Each side of a toy robot's head ends in a round seat, 23.4 mm across and domed by 0.6 mm, where the head's front and back shells meet. The seat's edge stands proud of the head round it, by about 0.3 mm at the top and 1.6 mm at the front and back. A cover is wanted that hides this joint and looks like an ear piece. From the seat's centre, two 3.1 mm holes lie 7 mm up and 7 mm down, right on the joint line, and pass through the 2 mm shell. Children will pick at the edge, so it must give a fingernail no hold. With two on every robot, 200,000 are made a year.

A disc 23.2 mm across covers the 23.4 mm seat and its joint line to within 0.1 mm of the seat's edge. It is moulded in ABS in its own colour, so it needs no paint, and it cements to the head.

Only a rim 1.4 mm wide meets the seat, and none of it hangs over the seat's edge. The underside is hollow and clears the 0.6 mm dome, so the rim closes on the seat all round. A disc 24 mm across would cover the whole seat, but would hang 0.3 mm over its edge, and a nail can get under such a ledge. At 23.2 mm the disc's edge lies 0.1 mm inside the seat's, and the pegs can shift only 0.07 mm in their holes, so it stays inside. This bares 0.1 mm of the seat's joint line at the top and bottom, but there the joint runs on over the head anyway. The edge slopes up to 3.3 mm at the face. A raised outer ring and a centre button give the look of an ear piece, with about 1 mm of plastic left in the groove between them.

Two 3 mm pegs reach 2.2 mm below the rim. They set the disc's position and straddle both shells. Their ends are chamfered 0.3 mm to find the holes. The disc is the same for left and right, and opens straight out of a two-part tool. The pegs stand 3.9 mm out of the underside and would drag in the tool if they were straight, so they narrow by 0.5° toward their tips, about 0.03 mm a side.

The model, in CadQuery:

```python
"""Ear disc. The rim rests on the seat at z = 0, +z points out of the head, and x runs up and down the joint line."""

import cadquery as cq

PEG_D = 3
EAR_D = 23.2  # just inside the 23.4 seat, so that no ledge is left for a fingernail
CAP_H = 3.3
CAP_PEGS = 7
d = EAR_D

r = d / 2
cap = (
    cq.Workplane("XZ")  # dished, with a ring and a button on its face
    .polyline([(r, 0), (r - 0.2, 1.3), (r - 2, CAP_H - 0.3), (r * 0.62, CAP_H), (r * 0.57, CAP_H - 0.5), (r * 0.4, CAP_H - 0.5), (r * 0.35, CAP_H), (0, CAP_H),
               (0, CAP_H - 1.5), (r - 2.3, CAP_H - 1.7), (r - 1.4, 0)])
    .close()
    .revolve(360, (0, 0), (0, 1))
)
pegs = (
    cq.Workplane("XY")
    .workplane(offset=CAP_H - 1.2)
    .pushPoints([(-CAP_PEGS, 0), (CAP_PEGS, 0)])
    .circle(PEG_D / 2)
    .extrude(-CAP_H - 1, taper=0.5)  # the pegs narrow toward their tips
)
cap = cap.union(pegs).faces("<Z").edges().chamfer(0.3)

result = cap
```
